- Holds the tail pipe of a small gas engine to a robot's frame, below a flexible bellows.
- Pipe: upright, stainless steel, 28 mm outside, up to 500 °C.
- Frame: a steel plate 15 mm thick, whose front face is 40 mm behind the pipe's middle. Its flat top edge has two M6 threads, 18 mm to each side and 47.5 mm behind the pipe's middle.
- A rubber engine mount begins 50 mm ahead of the pipe's middle and must not be heated.
- Load: half a kilogram of pipe and spark arrester, shaken at 5 g, about 100 mm below the plate's top.
- Splash water on hot metal; 20 a year.

A flat piece can do this: it lies on the plate's top edge and reaches forward to the pipe. I cut it from 8 mm stainless steel 304, which welds to the pipe without trouble and doesn't scale at 500 °C.

The front edge has a half-round seat of 14.05 mm radius, so only the pipe's rear half is gripped and welded. Nothing hot then comes nearer to the rubber mount.

From 38 mm at the pipe the stay widens to 56 mm over the plate. That leaves 6.7 mm of metal outside each 6.6 mm screw hole. It ends 4 mm behind the plate.

The shaking force is 0.5 x 5 x 9.81 = 25 N, and 100 mm below it makes 2.5 Nm. Behind the seat, about 44 mm of width gives 5 MPa. The thickness is for stiffness, as a thin tongue would let the pipe swing.

CAD program (OpenSCAD, mm):

```openscad
// Exhaust stay. It is welded to the tail pipe's rear side, away from the engine's rubber mount.

$fn = 96;

FRAME_REAR = 900;
IMPLEMENT_T = 15;
EXHAUST_AT = [150, 730, 950];
EXHAUST_D = 28;
EXHAUST_RUN = 130;
EXHAUST_Y = EXHAUST_AT[1] + EXHAUST_RUN;
EXHAUST_STAY_W = 56;
EXHAUST_STAY_T = 8;
EXHAUST_STAY_SCREW_X = 18;
CLEAR_M6 = 6.6;
SIDES = [1, -1];

reach = FRAME_REAR - EXHAUST_Y;
corner_r = 4;

module outline() {
    hull() {
        polygon([
            [EXHAUST_D / 2 + 5, 0],
            [EXHAUST_STAY_W / 2, reach],
            [-EXHAUST_STAY_W / 2, reach],
            [-EXHAUST_D / 2 - 5, 0]
        ]);
        for (side = SIDES)
            translate([side * (EXHAUST_STAY_W / 2 - corner_r), reach + IMPLEMENT_T + 4 - corner_r])
                circle(r = corner_r);
    }
}

module stay() {
    linear_extrude(EXHAUST_STAY_T)
        difference() {
            outline();
            circle(r = EXHAUST_D / 2 + 0.05);
            for (side = SIDES)
                translate([side * EXHAUST_STAY_SCREW_X, reach + IMPLEMENT_T / 2])
                    circle(d = CLEAR_M6);
        }
}

stay();
```
